Join a ball bearing for good to the nylon seat that carries it in a child's hand exoskeleton; 40 joints a year. The bearing has a 3 mm bore, is 4 mm wide, and its inner ring is 4.8 mm across and must stand still. From the skin side, the seat offers a recess 5.4 mm wide and 0.5 mm deep, then a 3.1 mm hole through 1.8 mm of nylon up to the inner ring. A cord loads the bearing with 41 N across its axis, at the middle of its width. Nothing may protrude from the recess, and nothing may come loose in a child's hand, in spite of sweat.

A screw or clip could work loose, so the axle is a rivet: a flanged pin whose hollow end is spun over the inner ring. Aluminium 6061-T4 is soft enough for that and is anodised against sweat. Spinning cracks the anodising on the rim, where sweat would eat the bare aluminium beside the steel ring; so the finished rim and its hollow are sealed with a thin coat of epoxy, kept off the balls. It is turned and drilled in one chucking.

The flange is 5 mm wide and 0.5 mm thick, flush in its recess. The shank is 3.005 mm, a light press in the bore, so the ring does not creep. The end has a 1.5 mm hole and is spun out to a rim of 3.8 mm, 0.3 mm high, which holds the 4.8 mm inner ring and stays clear of the outer one.

If only the flange held the pin, the bending lever would be 1.8 + 2 = 3.8 mm: 41 x 3.8 / 2.66 mm³ = 59 MPa, against a yield strength of about 145 MPa.

The part in CadQuery (millimetres):

```python
"""Pulley axle. A flanged pin with a hollow end, from the face of its flange. Its rim is spun over the inner ring; until then it stands straight."""

import cadquery as cq

SHEET = 0.6
PULLEY_GAP = 0.5
BEARING_BORE = 3
BEARING_WIDTH = 4
BEARING_EDGE = 0.15
SEAT_THICKNESS = 1.2
AXLE = BEARING_BORE + 0.005  # m5 in the bore of the 623: the inner ring stands still
AXLE_FLANGE, AXLE_FLANGE_HEIGHT = 5, 0.5  # sunk in the seat's foot
AXLE_GRIP = PULLEY_GAP + SHEET + SEAT_THICKNESS - AXLE_FLANGE_HEIGHT  # the seat, between flange and inner ring
AXLE_RIM, AXLE_RIM_HEIGHT, AXLE_HOLLOW, AXLE_HOLLOW_DEPTH = 3.8, 0.3, 1.5, 1  # the hollow end is spun over the inner ring
spun = True

length = AXLE_GRIP + BEARING_WIDTH
rim, height = (AXLE_RIM, AXLE_RIM_HEIGHT) if spun else (AXLE, AXLE_RIM_HEIGHT * (AXLE_RIM ** 2 - AXLE_HOLLOW ** 2) / (AXLE ** 2 - AXLE_HOLLOW ** 2))
axle = (
    cq.Workplane("XY").circle(AXLE_FLANGE / 2).extrude(-AXLE_FLANGE_HEIGHT)
    .union(cq.Workplane("XY").circle(AXLE / 2).extrude(length))
    .union(cq.Workplane("XY", origin=(0, 0, length)).circle(rim / 2).extrude(height))
    .faces(">Z").edges().chamfer(BEARING_EDGE)
    .faces(">Z").workplane()
    .hole(AXLE_HOLLOW, AXLE_HOLLOW_DEPTH - AXLE_RIM_HEIGHT + height)
)

result = axle
```
